Tendons in a robotic hand turn a corner under its palm, and each one needs a roller there.

The roller runs on a fixed, hardened 1.5 mm pin between two cheeks whose inner faces are 14 mm apart. The tendon, a braided cord 0.4 mm thick, must run 3 mm from one of these faces, and nothing else will hold the roller sideways. The cord may arrive up to 13° askew. The nearest parallel pin is 4.5 mm away and carries a roller of the same diameter.

In regular work the cord pulls with 40 N and turns through up to 90°, which presses 57 N on the roller. A stall gives three times that. Movement is slow and intermittent, without oil. Make 80 a year.

Two rollers on pins 4.5 mm apart have to clear each other, so the diameter can't exceed that. I take 4.2 mm.

The roller is 13.6 mm long and fills the space between the cheeks with 0.2 mm a side. It locates itself, and no spacers are needed. The cord pulls near one end, so I count only the 5.6 mm of bore centred under it: 57 / (5.6 × 1.5) = 6.8 MPa on the pin. Brass runs dry on hardened steel at this pressure, and the part comes off the lathe in one chucking.

The groove lies 2.8 mm from one end, which puts the cord 3 mm from the cheek. It has a round section of 1 mm radius and is about 1.9 mm wide at the surface, much wider than the cord, so a cord that arrives askew doesn't rub on an edge. Its root is 2.8 mm across. With the 1.6 mm bore that leaves a 0.6 mm wall. Both ends are chamfered.

The model, in CadQuery:

```python
"""Guide roller. It turns a tendon under the palm; origin in the groove"""

import cadquery as cq

FIT = 0.2  # play a side between the roller and the cheeks
LEAD_IN = 0.3
GUIDE_W = 20
GUIDE_CHEEK = 3
GUIDE_ROLLER_D = 4.2
GUIDE_ROOT_D = 2.8
GUIDE_GROOVE = 2  # round, and so wide that a tendon may run on askew
GUIDE_GROOVE_AT = 6
ROLLER_BORE = 1.6  # it turns on a hardened 1.5 mm pin
GUIDE_ROLLER_L = GUIDE_W - 2 * (GUIDE_CHEEK + FIT)

groove = (
    cq.Workplane("XZ")
    .moveTo((GUIDE_ROOT_D + GUIDE_GROOVE) / 2, 0)
    .circle(GUIDE_GROOVE / 2)
    .revolve(360, (0, 0, 0), (0, 1, 0))
)

result = (
    cq.Workplane("XY", origin=(0, 0, GUIDE_CHEEK + FIT - GUIDE_GROOVE_AT))
    .circle(GUIDE_ROLLER_D / 2)
    .extrude(GUIDE_ROLLER_L)
    .edges("%CIRCLE")
    .chamfer(LEAD_IN)
    .cut(groove)
    .faces(">Z")
    .workplane(origin=(0, 0, 0))
    .hole(ROLLER_BORE)
)
```
